At each end of a portable camera track, a cross beam ties the two rails together and carries the buffers that stop a 125 kg dolly. Twenty are needed a year.

Heights are from the floor.
1. The rails are 620 mm apart and end in one flat plane, from 25 to 92 mm high. Each offers an M8 thread at 73 mm. A third rail, 50 mm to one side of the middle, ends in the same plane, from 25 to 65 mm high, and takes no screw.
2. Two steel absorber brackets, 50 mm wide, are welded on top, centred over the rails. So is a steel hoop whose legs are 34 mm deep and stand 160 mm either side of the middle. They need a flat top at 95 mm.
3. Each absorber pushes outward, away from the rails, with up to 2.5 kN at 124 mm.
4. The dolly's bumper passes over the beam from 114 mm up.
5. The beam comes off with a hex key whenever the dolly is taken off the track.

Everything on top is welded steel, so the beam is steel too: 40 x 60 x 3 mm box tube, sawn to 690 mm. That reaches 10 mm past each bracket. Drawn with 3 mm corners, the top is flat for 34 mm, just the depth of the hoop's legs. Stock tube is rounder, about 6 mm, which leaves 28 mm: the legs' ends then stand 0.8 mm clear over the corners, and the weld must fill that.

The absorbers stand over the rails, so they twist the beam and hardly bend it. It heels where its flat side meets the rounded lower corner, 41 mm above the floor. The screw sits 32 mm above that line and the push 83 mm, so each screw sees 2.5 × 83 / 32 = 6.5 kN. An M8 carries that, but the 3 mm wall alone would yield under its head at a full push: as a strip 57 mm long and wide, held at both ends, it would be bent to about 640 MPa, and mild steel yields at 235 MPa. So a steel plate 10 mm thick, 48 mm high and 64 mm long lies inside the wall at each screw. It fits between the tube's rounded inner corners, and the tube's own seam is turned to another side. The plate ends 3 mm inside the tube's open end, is welded to the wall there, and is drilled 9 mm with it. The same force bends that plate to less than 100 MPa. The screw is an M8 x 30, and the wall must still be checked after a hard stop.

The wall against the rail and its plate have a 9 mm hole for the screw, and the far wall a 15 mm hole that lets the head through. The screw then clamps one wall and its plate only and can't crush the tube. The beam is coated after welding.

The model, in build123d:

```python
"""End beam. z = 0 is its underside, 35 mm above the floor."""

from build123d import *

CLEAR = {3: 3.4, 4: 4.5, 5: 5.5, 6: 6.6, 8: 9.0, 10: 11.0}
SHEET = 1.9
EDGE_BREAK = 0.3  # on the cut edges of sheet, tube and bar that are too large to tumble
GAUGE = 620
SLEEPER_H = 25
RAIL_RISE = 48
RAIL_Z = SLEEPER_H + RAIL_RISE
THIRD_X = -50
RAIL_XS = (-GAUGE / 2, THIRD_X, GAUGE / 2)
BEAM_L, BEAM_W, BEAM_H, BEAM_WALL, BEAM_Z = 690, 40, 60, 3, 35
PLATE_L, PLATE_T, PLATE_H = 64, 10, 48  # under each screw's head; low enough to miss the tube's inner corners
X = Vector(1, 0, 0)
Y = Vector(0, 1, 0)
DOWN = (Align.CENTER, Align.CENTER, Align.MAX)
CUT = Mode.SUBTRACT


def facing(point, way, across=None):
    """A place whose z axis points along way: a hole's mouth, a screw's seat."""
    return Plane(origin=point, z_dir=way, x_dir=across or (Y if abs(Vector(way).X) > 0.9 else X)).location


def holes(places, d, depth, lead_in=0):
    with Locations(*places):
        Cylinder(d / 2, depth, align=DOWN, mode=CUT)
        if lead_in:
            Cone(d / 2, d / 2 + lead_in, lead_in, align=DOWN, mode=CUT)


def cut_edges(piece, t=SHEET):
    """The long edges of the narrow faces that laser, saw or mill leave on a wall of this thickness."""
    narrow = piece.faces().filter_by(GeomType.PLANE).filter_by(lambda face: face.area < 0.6 * t * sum(edge.length for edge in face.edges()))
    return narrow.edges().filter_by(lambda edge: edge.length > 4 * t)


def break_edges(edges):
    chamfer(edges, EDGE_BREAK)


def outline(points, plane=Plane.XY):
    """A closed figure. A third number rounds that corner, or chamfers it if it is negative."""
    if sum(a[0] * b[1] - b[0] * a[1] for a, b in zip(points, [*points[1:], points[0]])) < 0:
        points = points[::-1]
    with BuildSketch(plane) as figure:
        Polygon(*[tuple(p[:2]) for p in points], align=None)
        for x, y, *size in points:
            if size and size[0]:
                corner = figure.vertices().sort_by_distance((x, y, 0))[0]
                fillet(corner, size[0]) if size[0] > 0 else chamfer(corner, -size[0])
    return figure.sketch


def panel(x0, x1, y0, y1, r=0, plane=Plane.XY):
    return outline([(x0, y0, r), (x1, y0, r), (x1, y1, r), (x0, y1, r)], plane)


def box_tube(w, h, wall, length, plane):
    """Stock tube, centred on the plane's origin, along its normal."""
    extrude(panel(-w / 2, w / 2, -h / 2, h / 2, wall, plane), length)
    extrude(panel(wall - w / 2, w / 2 - wall, wall - h / 2, h / 2 - wall, 0, plane), length, mode=CUT)


with BuildPart() as beam:  # its face y = 0 lies on the rails' ends
    box_tube(BEAM_W, BEAM_H, BEAM_WALL, BEAM_L, Plane.YZ.offset(-BEAM_L / 2).shift_origin((-BEAM_L / 2, BEAM_W / 2, BEAM_H / 2)))
    break_edges(cut_edges(beam, BEAM_WALL))
    z = RAIL_Z - BEAM_Z
    with Locations(*[(x, BEAM_WALL + PLATE_T / 2, BEAM_H / 2) for x in RAIL_XS[::2]]):  # welded to the wall at the tube's open end
        Box(PLATE_L, PLATE_T, PLATE_H)
    holes([facing((x, 0, z), -Y) for x in RAIL_XS[::2]], CLEAR[8], BEAM_WALL + PLATE_T)  # wall and plate are drilled together
    holes([facing((x, BEAM_W, z), Y) for x in RAIL_XS[::2]], 15, BEAM_WALL)

result = beam.part
```
